This lid covers the starter batteries in a truck's open steel tray against spray and tools, and must stand battery acid; 10,000 a year, each under 4 kg and able to bear a 1,000 N boot. From the axis of two 16 mm pins, which stand 14 mm out of the tray's 3 mm sides (436 mm overall), the tray's end is 15 mm outboard, and the sides' top edges start 20 mm up, rise inboard at 25.7°, then step up to lie level at 284 mm from 454 to 660 mm inboard. A rubber strap each side pulls up to 100 N, at 31° from vertical, down and inboard, on a 16 mm high keeper whose two M5 screws sit 25 mm apart along the pull, the upper one 267 mm inboard and 245 mm up; nothing may stand over 15 mm outside the tray's sides or 40 mm above its level edges.

The boot and the 4 kg limit rule out a flat roof: it would need about 12.5 mm and weigh too much. Seven hollow ribs, 23.5 mm high in a 4 mm wall, bring the stress at mid-width to about 31 MPa. Studs on top give grip.

Glass-filled polypropylene stands the acid, and 10,000 a year pays for an injection mould. Deep walls have 1° of draft.

Forked slots open downward, so the lid drops over the pins; one flank is flared to lead them in. The side walls stand 12 mm inside the lip, which keeps the keepers within the 15 mm limit, and the ledge between rests on the sloping edges. Four 6 mm holes take the screws.

Over the level edges the roof widens and rests on the tray. Eight gussets carry the last two ribs toward its sides, because the plain strip beyond the rib ends would be overstressed. A tail with a drip lip sheds water past the tray.

CAD program (build123d, mm):

```python
"""Lid.

The origin lies in the deck's top face, over the middle of the end wall's foot; X runs inboard, Z up.
The axis of the tray's pins is at X 26, Z -288.
"""

from math import cos, radians, sin, tan
from build123d import *

LENGTH, WIDTH, DEPTH = 711, 457, 318
WALL = 4  # of the whole shell, whose ribs are hollow underneath
DRAFT = 1
LEAN = DEPTH * tan(radians(DRAFT))
DECK_HALF = WIDTH / 2 - LEAN
EDGE_R, CREASE_R, ROOT_R = 5, 3, 1
CHAMFER_X, CHAMFER_ANGLE = 61, 43
RIM_ANGLE = 25.7
RIM_SLOPE = tan(radians(RIM_ANGLE))
LEDGE_Z, LEDGE_W, LIP_H = -269, 12, 14
WALL_HALF = DECK_HALF - LEDGE_W
STEP_X = 461  # here the side walls step out to the skirts
SKIRT_START, SKIRT_END, SKIRT_END_H, SKIRT_END_ANGLE, SKIRT_R = 491, 686, 22, 7, 10
LONG_PRONG_W, FORK_W, SHORT_PRONG_Z = 16.5, 55, -299
SLOT_MOUTH, SLOT_ROOT_W, SLOT_ROOT_Z = 22, 13, -283
FORK_DRAFT, PRONG_R, SLOT_R, SLOT_CORNER_R = 3, 9, 9, 3
HOLE_D, HOLE_PITCH, STRAP_ANGLE = 6, 25, 31
HOLE_X, HOLE_Z = 293, -43
STRAP_X, STRAP_Z = sin(radians(STRAP_ANGLE)), -cos(radians(STRAP_ANGLE))
HOLES = [(HOLE_X + s * STRAP_X, HOLE_Z + s * STRAP_Z) for s in (0, HOLE_PITCH)]  # the same in the far wall
TAIL_NOTCH, TAIL_T, TAIL_R = 5.5, 3, 8
TAIL_RAMP = 4  # underneath, from the deck's thickness to the tail's
DRIP_T, DRIP_H, DRIP_MARGIN = 2.5, 8, 4
RIBS, RIB_PITCH, TREAD_X = 7, 86, 382
RIB_W, RIB_L, RIB_H, RIB_ANGLE = 58, 364, 23.5, 15
RIB_CORNER_R, RIB_TOP_R, RIB_FOOT_R = 10, 6, 4
STUD_ROWS, STUDS_A_ROW, STUD_PITCH = 4, 42, 8
STUD_D, STUD_H, STUD_DRAFT = 4.5, 3, 3
RIB_XS = [TREAD_X + (i - (RIBS - 1) / 2) * RIB_PITCH for i in range(RIBS)]
GUSSET_T, GUSSET_H = 3, 20
GUSSET_YS = 68, 140, 184, 216.5


def under_rim(reach):
    """All that lies under the side walls' lower edge, to `reach` beyond the lid."""
    flank = tan(radians(FORK_DRAFT))
    slot_x = LONG_PRONG_W + (SLOT_ROOT_Z + DEPTH) * flank
    lip_z = LEDGE_Z - LIP_H
    neck_x = FORK_W + (lip_z + FORK_W * RIM_SLOPE - SHORT_PRONG_Z) * flank
    corners = [  # x, z, radius
        (-reach, -DEPTH, 0),  # the end wall is plain and ends level with the forks
        (LONG_PRONG_W, -DEPTH, PRONG_R),
        (slot_x, SLOT_ROOT_Z, SLOT_CORNER_R),
        (slot_x + SLOT_ROOT_W, SLOT_ROOT_Z + SLOT_ROOT_W * RIM_SLOPE, SLOT_R),
        (LONG_PRONG_W + SLOT_MOUTH, SHORT_PRONG_Z, PRONG_R),
        (FORK_W, SHORT_PRONG_Z, PRONG_R),
        (neck_x, lip_z + neck_x * RIM_SLOPE, PRONG_R),
        (SKIRT_START, lip_z + SKIRT_START * RIM_SLOPE, SKIRT_R),
        (SKIRT_END - SKIRT_END_H * tan(radians(SKIRT_END_ANGLE)), -SKIRT_END_H, SKIRT_R),
        (SKIRT_END, 0, 0),
        (LENGTH + reach, 0, 0),
        (LENGTH + reach, -DEPTH - reach, 0),
        (-reach, -DEPTH - reach, 0),
    ]
    with BuildPart() as under:
        with BuildSketch(Plane.XZ) as side:
            Polygon(*[(x, z) for x, z, _ in reversed(corners)], align=None)
            for x, z, radius in corners:
                if radius:
                    fillet(side.vertices().sort_by_distance((x, z, 0))[0], radius)
        extrude(amount=WIDTH / 2 + reach, both=True)
    return under.part


def rib(inset):
    """One tread rib, standing on the deck; both lie `inset` under the outer skin."""
    narrower = 2 * inset * tan(radians(45 - RIB_ANGLE / 2))
    foot = Plane.XY.offset(-inset)
    with BuildPart() as bar:
        with BuildSketch(foot):
            Rectangle(RIB_W - narrower, RIB_L - narrower)
        extrude(amount=RIB_H)
        draft(bar.faces().filter_by(Axis.Z, reverse=True), foot, RIB_ANGLE)
        fillet(bar.edges().group_by(Axis.Z)[1], RIB_CORNER_R - inset)
        fillet(bar.faces().sort_by(Axis.Z)[-1].edges(), RIB_TOP_R - inset)
    return bar.part


def walls(side, inset):
    """A drafted block under the deck, from the near half of its plan."""
    with BuildPart() as block:
        with BuildSketch(Plane.XY.offset(-inset)):
            Polygon(*side, *[(x, -y) for x, y in reversed(side)], align=None)
            if inset:
                offset(amount=-inset, kind=Kind.INTERSECTION)
        extrude(amount=-DEPTH - WALL)
        draft(block.faces().filter_by(Axis.Z, reverse=True), Plane.XY, DRAFT)
    return block.part


def hood(inset):
    """The lid's untrimmed form as a solid: its outside at inset 0, the room inside it at WALL."""
    rim = walls([(LEAN, -DECK_HALF), (LENGTH, -DECK_HALF)], inset)
    top = walls([(LEAN, -WALL_HALF), (STEP_X, -WALL_HALF), (STEP_X + LEDGE_W, -DECK_HALF), (LENGTH, -DECK_HALF)], inset)
    tread_rib = rib(inset)
    with BuildPart() as form:
        add(rim)
        split(bisect_by=Plane((0, 0, LEDGE_Z)).rotated((0, -RIM_ANGLE, 0)).offset(-inset), keep=Keep.BOTTOM)
        add(top)
        split(bisect_by=Plane((CHAMFER_X, 0, 0)).rotated((0, -CHAMFER_ANGLE, 0)).offset(-inset), keep=Keep.BOTTOM)
        fillet([e for e in form.edges() if e.is_interior], CREASE_R + inset)
        open_edges = form.faces().sort_by(Axis.Z)[0].edges() + form.faces().sort_by(Axis.X)[-1].edges()
        fillet([e for e in form.edges() if e not in open_edges and is_sharp(e, form.part)], EDGE_R - inset)
        with Locations([(x, 0) for x in RIB_XS]):
            add(tread_rib)
        deck = form.faces().filter_by(Plane.XY).sort_by(Axis.Z)[1]
        fillet(deck.inner_wires().edges(), RIB_FOOT_R + inset)
    return form.part


def is_sharp(edge, form):
    """True where two faces meet at an angle, not in a blend."""
    first, second = (face.normal_at(edge @ 0.5) for face in form.faces() if edge in face.edges())
    return first.get_angle(second) > 5


def tail():
    """The deck's overhang at the frame end, with a drip lip under its edge."""
    length, width = LENGTH - SKIRT_END + WALL, 2 * (DECK_HALF - TAIL_NOTCH)
    end = Plane((LENGTH, 0, 0))
    with BuildPart() as plate:
        with BuildSketch(Plane.XZ):
            Polygon((SKIRT_END - length, 0), (SKIRT_END - length, -WALL), (SKIRT_END, -WALL),
                    (SKIRT_END + TAIL_RAMP, -TAIL_T), (LENGTH + length, -TAIL_T), (LENGTH + length, 0), align=None)
        extrude(amount=WIDTH / 2, both=True)
        with BuildSketch(end):
            Rectangle(2 * DRIP_T, width - 2 * DRIP_MARGIN)
        extrude(amount=-DRIP_H, taper=DRAFT)
        fillet(plate.faces().filter_by(Plane.XY).sort_by(Axis.Z)[-2].inner_wires().edges().sort_by(Axis.X)[0], ROOT_R)
        with BuildSketch(end) as outline:
            Rectangle(length, width, align=(Align.MAX, Align.CENTER))
            fillet(outline.vertices().group_by(Axis.X)[-1], TAIL_R)
        extrude(amount=-DRIP_H - WALL, taper=DRAFT, mode=Mode.INTERSECT)
    return plate.part


def gussets():
    """A pair of webs that carry one flank of a rib on toward the two sides."""
    with BuildPart() as pair:
        with BuildSketch(Plane.YZ):
            Polygon(*zip(GUSSET_YS, (0, -WALL - GUSSET_H, -WALL - GUSSET_H, -WALL / 2)), (GUSSET_YS[-1], 0), align=None)
        extrude(amount=GUSSET_T / 2, both=True)
        draft(pair.faces().filter_by(Axis.X), Plane.XY.offset(-WALL), -DRAFT)
        mirror(about=Plane.XZ)
    return pair.part


outside, room, trim, overhang, webs = hood(0), hood(WALL), under_rim(2 * LEAN), tail(), gussets()
with BuildPart() as lid:
    # Shell with forks, lips, skirts and tail.
    add(outside)
    add(trim, mode=Mode.SUBTRACT)
    add(room, mode=Mode.SUBTRACT)
    add(overhang)
    # Gussets.
    with Locations([(x, 0) for x in RIB_XS[-2:]]), GridLocations(RIB_W, 0, 2, 1):
        add(webs)
    fillet(lid.edges(Select.NEW), ROOT_R)
    # Keeper holes.
    with BuildSketch(Plane.XZ), Locations(HOLES):
        Circle(HOLE_D / 2)
    extrude(amount=WIDTH / 2, both=True, mode=Mode.SUBTRACT)
    # Grip studs.
    with Locations([(x, 0, RIB_H + STUD_H / 2) for x in RIB_XS]):
        with GridLocations(STUD_PITCH, STUD_PITCH, STUD_ROWS, STUDS_A_ROW):
            Cone(STUD_D / 2, STUD_D / 2 - STUD_H * tan(radians(STUD_DRAFT)), STUD_H)

result = lid.part
```
